- Side wall of a standing operator's console; it sets the profile of column and head.
- Datum: top of the base plate and the column's front edge.
- The desk starts at the front edge, 1023 mm up, and rises to a point 350 mm back and 1338 mm up. A monitor reaches 40 mm behind it, and buttons 47 mm, with plugs and cables behind them.
- The column should be slim. A computer stands on the base behind it, from 120 mm back and up to 210 mm high.
- Front, back and desk sheets are welded between two such walls.
- A person leaning on the head's top edge pushes with 200 N.
- 240 a year.

I draw the profile from the desk inward. Monitor and buttons need 47 mm, and their cables a good 60 mm more to bend, so the head's underside runs parallel to the desk, 122 mm behind it. Two short edges at the top close the head, which reaches 400 mm back.

The column below is 101.5 mm deep. That clears the computer by 20 mm and is still stiff: 200 N at 1338 mm gives 268 N m, and two walls of 2 mm have a section modulus of 2 x 2 x 101.5² / 6 = 6870 mm³. The stress is 39 MPa, without counting the sheets between them.

So 2 mm DC01 is enough. The wall stays flat, since the front, back and desk sheets stiffen its edges once they are welded in. It is laser-cut in one piece from base to head, so no joint crosses the bend between column and head. The edges are brushed to 0.3 mm, because people hold on to them, and the console is powder coated.

The head's top corner, 350 mm back and 1338 mm up, is rounded to 4 mm, because hands rest on it. The desk sheet is bent there to the same outer radius, so wall and sheet lie flush. A square corner would stand 1.6 mm proud of the sheet, as a point that brushing doesn't take off.

CAD program (CadQuery, mm):

```python
"""Column side, drawn where it stands in the console: x from the middle, y from the column's front edge, z from the floor.
The base plate's top is at z = 137, and the wall starts 1.5 ahead of y = 0."""

import cadquery as cq

SHEET = 2
EDGE_BREAK = 0.3  # of the covers' cut edges
COLUMN_X = 215
COLUMN_Y = 100
DESK_Z = 1160
CONSOLE_HEAD = [(350, 1475), (400, 1420), (385, 1342), (COLUMN_Y, 1085)]  # the top corner is rounded like the desk sheet's bend
FOOT_Z = (62, 137)

side = (
    cq.Workplane("YZ")
    .workplane(offset=COLUMN_X - SHEET)
    .polyline([(-1.5, FOOT_Z[1]), (-1.5, DESK_Z - 1), *CONSOLE_HEAD, (COLUMN_Y, FOOT_Z[1])])
    .close()
    .extrude(SHEET)
    .edges("|X")
    .edges(">Z")
    .fillet(2 * SHEET)
    # Breaks the sheet's cut edges on both skins, as brushing the flat blank does
    .faces("|X")
    .edges()
    .chamfer(EDGE_BREAK)
)

result = side
```
